Each robot has two side brush gearboxes, and both need this bottom cover: 400,000 a year. One box is fixed; the other swings about its motor axis, and the cover carries the lower pivot of that one.

Datum: motor axis x = 0, z = 0 at the case's open edge, z up into the case. The case is a slot shape, radius 14.5 round x = 0 and x = 42, with 1.8 mm walls of PA6.

- 2 mm gear pins come down at x = 14, to z = -0.1, and at x = 28, to z = -0.8. The gears on them start at z = 3.9 and 0.4. Both pins are 12 mm long. The case grips the one at x = 28 by a press fit; the one at x = 14 is loose there, in a blind hole from z = 10.7 to 12.
- The output shaft, 8 mm across, passes out at x = 42. Its gear starts at z = 0.4. It turns at 190 rpm with 0.05 N m, 0.22 if it jams.
- Below, the brush's hub spins with its top at z = -2.2.
- The pivot's seat in the chassis is a 6.2 mm hole, from z = -1.8 down.

Hair and wet dust are all around, and the box is never opened.

The box stays shut for life, so I weld the cover on. That asks for the case's own material, PA6, which also makes a fair plain bearing for the shaft.

Only 2.2 mm are free above the spinning hub. The plate takes 1.8 mm and leaves 0.4. A low ridge, 0.35 mm high, fits inside the case's wall and centres the cover for the weld.

The shaft runs in an 8.15 mm bore, with a collar that lengthens it to 2.1 mm. The pins stand in blind holes, so no hair or water gets in along them. At x = 14 the gear starts high, so a boss rises to 3.8 mm and carries it; at x = 28 a 0.3 mm pad is enough. The hole at x = 28 runs to z = -0.9, since the case grips its pin. At that depth the loose pin at x = 14 could drop 0.8 mm, which would leave only 0.4 mm of it in the case. So its hole ends at z = -0.2; the pin drops 0.1 mm at most and keeps 1.1 mm in the case. That leaves room for 12.2 mm, and a standard dowel pin of this size may be 12.5 mm long, which would hold the cover off its weld. So I order this pin to 12 ±0.1 mm; the shortest still keeps 1 mm in the case.

The pivot is a 6 mm pin, 4 mm long, cored from inside to keep the wall even. On the fixed box it has no work to do, but one mould then serves both.

The part in CadQuery (millimetres):

```python
"""Brush cover. The case's open edge, z = 0 in the brief, lies at z = 26.8 here."""

import cadquery as cq

DRAFT = 0.5
LEAD_IN = 0.3
FINE = 0.5
PINION_Z = 12
CASE_R = 14.5
CASE_Z0 = 25
CASE_SPLIT = 26.8
BRUSH_Z = 44
BRUSH_STEP = FINE * (PINION_Z + BRUSH_Z) / 2
BRUSH_PLANES = [(27.2, 30.4), (30.7, 33.9), (34.2, 37.4)]


def bore(d, x, mouth, end):
    """A hole with a lead-in at its mouth."""
    return (
        cq.Workplane("XZ", origin=(x, 0, 0))
        .polyline([(0, mouth), (d / 2 + LEAD_IN, mouth), (d / 2, mouth - LEAD_IN), (d / 2, end), (0, end)])
        .close()
        .revolve(360, (0, 0), (0, 1))
    )


BRUSH_CASE_WALL = CASE_SPLIT - CASE_Z0
SPAN = 3 * BRUSH_STEP
RIM_R = CASE_R - BRUSH_CASE_WALL - 0.05

plan = cq.Workplane("XY", origin=(SPAN / 2, 0, CASE_SPLIT))

result = (
    plan.slot2D(SPAN + 2 * CASE_R, 2 * CASE_R)
    .extrude(-BRUSH_CASE_WALL, taper=1)
    .faces("<Z")
    .edges()
    .fillet(0.6)
)

# locates the weld
rim = (
    cq.Workplane("XY", origin=(SPAN / 2, 0, CASE_SPLIT))
    .slot2D(SPAN + 2 * RIM_R, 2 * RIM_R)
    .slot2D(SPAN + 2 * (RIM_R - 1), 2 * (RIM_R - 1))
    .extrude(0.35)
)
result = result.union(rim)

for k, plane, r in ((1, 1, 2.2), (2, 0, 2.3), (3, 0, 5.5)):
    boss = (
        cq.Workplane("XY", origin=(k * BRUSH_STEP, 0, CASE_SPLIT))
        .circle(r)
        .extrude(BRUSH_PLANES[plane][0] - 0.1 - CASE_SPLIT, taper=DRAFT)
    )
    result = result.union(boss)

pin = (
    cq.Workplane("XY", origin=(0, 0, CASE_Z0 - 4))
    .circle(3)
    .extrude(4)
    .faces("<Z")
    .edges()
    .chamfer(LEAD_IN)
)
pocket = (
    cq.Workplane("XY", origin=(0, 0, CASE_SPLIT))
    .circle(1.5)
    .extrude(CASE_Z0 - 2.5 - CASE_SPLIT, taper=1)
)
result = result.union(pin).cut(pocket)

result = result.cut(bore(8.15, SPAN, BRUSH_PLANES[0][0] - 0.1, CASE_Z0))
for k, end in ((1, CASE_SPLIT - 0.2), (2, CASE_Z0 + 0.9)):  # the first is shallow, as its pin is loose
    result = result.cut(bore(2.05, k * BRUSH_STEP, BRUSH_PLANES[2 - k][0] - 0.1, end))
```
